Hot etchant tubes and air hoses run level along the back of a control box, and need guiding at two places.
- Datums: the box's upright back, of 12 mm weldable flame-retardant PP, and the box's top. The back may be grooved 3 mm deep, but not pierced.
- Two PFA tubes, 12.7 mm across and at up to 60 °C, run 88 mm in front of the back, 5 and 30 mm above the top. They must be free to slide lengthwise, and come out toward the front without tools.
- Four 6 mm air hoses run 64 and 78 mm in front of the back, 91 and 103 mm below the top. Each sits in a rubber grommet made for a 9 mm hole in a 12 mm wall.
- The cabinet's lid is 73 mm above the box's top.
- A full tube weighs 0.2 kg a metre.
- HF and HCl vapour; 80 a year.

Two kinds of line pass the same place, so one upright plate across their way guides both. It is routed from 12 mm PP sheet: that suits the grommets, withstands the vapour and welds to the box.

The tubes snap into 13 mm holes that break out of the front edge. Each hole's centre lies 2.5 mm behind the edge, which leaves a mouth of 2 × √(6.5² - 2.5²) = 12 mm. The 12.7 mm tube has to be pressed through it, and stays in. Inside, 0.3 mm of play lets it slide as it warms. No clip or screw is needed, and a tube pulls out by hand.

Four 9 mm holes lower down are to take the hoses' grommets, but the plate as drawn has none of them: the model's list of hose runs is empty. Before the plate is made, they must be added 64 and 78 mm in front of the box's back, at both 91 and 103 mm below its top.

The plate's root is 131 mm high and sits 3 mm deep in a groove, which holds it upright for welding. Above the root, the rear edge slopes forward, and leaves the plate 24 mm wide at its top.

The model, in build123d:

```python
"""Tube bracket. It stands on the back of the control box, and is to guide the air hoses too.
Drawn flat: x runs rearward from the cabinet's front, y up from the floor, z through the sheet.
The box's back is at x = 830, and its top at y = 915.
The hoses' four holes are still missing: they belong at x = 752 and 766, y = 812 and 824."""

from collections import namedtuple
from build123d import *

SHEET = 12
HOUSING = 3
BEAM_Y = 700
Tube = namedtuple("Tube", "name d bore bend npt thread nut nut_l straight rise reach grip")
T4 = Tube("6", 6.35, 3.95, 20, "1/8", 6, 19, 16, 32, 18, 32, 12)
T6 = Tube("10", 9.53, 6.33, 30, "1/4", 8, 23, 20, 38, 20, 38, 14)
T8 = Tube("13", 12.7, 9.5, 40, "3/8", 9, 27, 22, 42, 22, 42, 16)
T12 = Tube("19", 19.05, 15.85, 60, "3/4", 11, 36, 26, 50, 30, 52, 18)
TANK_XS = (410, 110)
TANK_Z = 358
TANK_H = 273
GASKET_T = 4
LID_Z = TANK_Z + TANK_H + GASKET_T + SHEET
LID_PORTS = {"recirculation": (-20, 94, T8), "relief": (70, 102, T8), "return": (60, 142, T12), "water": (0, 38, T8),
             "vent": (-65, -40, T8), "bleed": (-30, -90, T4), "nitrogen": (-116, 10, T4), "probe": (20, -100, T6)}
VALVE_W = 44
TWIN_PORT_Y = -8
BOX_Y0 = 830
BOX_Z1 = 915
HATCH_Z1 = BOX_Z1 - SHEET
INLET_XS = {"switch": -455, "power": -385, "signal": -320, "key": -250, "reset": -180, "air": -82, "nitrogen": TANK_XS[1] + LID_PORTS["nitrogen"][0]}
BACK_OUTLET_XS = (-80, -66)
LINE_HOLE = 9
HOSE_D = 6
GAS_RISE = 13
HOT_ZS = (945, 920)
HOT_Y = BEAM_Y + SHEET + VALVE_W / 2 - TWIN_PORT_Y
TUBE_LIP = 2.5
PUMP_ENDS = [f"pump {loop} {end}" for loop in "AB" for end in ("front", "rear")]
BACK_ENTRY = {"nitrogen B": (INLET_XS["nitrogen"], LID_Z + GAS_RISE, HOSE_D)}
PUMP_HOSE_RUNS = {name: (dict(zip(BACK_OUTLET_XS, (766, 752)))[x], z) for name, (x, z, _) in BACK_ENTRY.items() if name in PUMP_ENDS}


def holes(d, spots, top=SHEET, depth=None):
    """Holes from the face z = top downward, as far as z = 0 if no depth is given."""
    with Locations(*[(x, y, top) for x, y in spots]):
        Cylinder(d / 2, depth or top, align=(Align.CENTER, Align.CENTER, Align.MAX), mode=Mode.SUBTRACT)


def outline_on(plane, corners):
    """A sketch of corners (u, v), or (u, v, radius) where the corner is round."""
    with BuildSketch(plane, mode=Mode.PRIVATE) as outline:
        Polygon(*[c[:2] for c in corners], align=None)
        for u, v, radius in (c for c in corners if len(c) == 3):
            fillet(outline.vertices().sort_by_distance((u, v, 0))[0], radius)
    return outline.sketch


def cut_out(*corners, thick=SHEET, on=Plane.XY, mode=Mode.ADD):
    extrude(outline_on(on, corners), thick, dir=on.z_dir, mode=mode)


TUBE_BRACKET_Z0 = 760


def tube_jaws(at):
    """The hot tubes snap into holes that break out of the plate's edge."""
    holes(T8.d + 0.3, [(at, z) for z in HOT_ZS])


root, edge, top = BOX_Y0 + HOUSING, HOT_Y - TUBE_LIP, HOT_ZS[0] + 16
with BuildPart() as piece:
    cut_out((root, TUBE_BRACKET_Z0), (root, HATCH_Z1 - SHEET), (root - 16, HATCH_Z1 - SHEET, 10), (edge + 24, top), (edge, top), (edge, TUBE_BRACKET_Z0))
    tube_jaws(HOT_Y)
    holes(LINE_HOLE, PUMP_HOSE_RUNS.values())

result = piece.part
```
